Three indicator openings in a breaker's front need closing so that the indicators can be read but not touched. The openings are 31 x 14, 29 x 14 and 31 x 13.5, in a plastic wall 2.5 to 3 thick. Taking each opening's centre as datum, the back of the wall is flat over 36 x 20. A shallow recess can be moulded there to suit your part. Behind the wall things are tight: a counter's face is only 0.5 away and a moving flag 1.0. One part should serve all three places. It must survive a poking finger and stay clear indoors. 3,000 a year.

With 0.5 mm free behind the wall, the pane has to lie inside it. I make it 1 mm thick, for a recess 1 mm deep, so that its back is flush and the wall keeps 1.5 to 2 mm in front.

At 35 × 18 it overlaps the largest opening by 2 mm on every side. That is enough land for glue, still inside the flat area, and the same pane covers the two smaller openings. A finger pushes it away from the land, so the glue carries that: 50 N over about 190 mm² is 0.3 MPa.

Clear polycarbonate stands knocks that would crack a brittle sheet. The part is flat, so it is cut from bought sheet on a steel-rule die. That keeps the sheet's polished faces and costs far less in tooling than a mould for 3,000 a year. Corners are rounded by 1.5 to drop into the recess easily.

The part in build123d (millimetres):

```python
"""Window pane."""

from build123d import *

def about(x, z, wide, high):
    return x - wide / 2, x + wide / 2, z - high / 2, z + high / 2


PANE = (35, 18)
PANE_T = 1


def front(y=0):
    """Sketches on it are (x, z), and rise toward the operator."""
    return Plane.XZ.offset(-y)


def rects(plane, *spans, r=0):
    with BuildSketch(plane) as sketch:
        for left, right, bottom, top in spans:
            with Locations(((left + right) / 2, (bottom + top) / 2)):
                RectangleRounded(abs(right - left), abs(top - bottom), r) if r else Rectangle(abs(right - left), abs(top - bottom))
    return sketch.sketch


with BuildPart() as part:
    extrude(rects(front(), about(0, 0, *PANE), r=1.5), PANE_T)

result = part.part
```
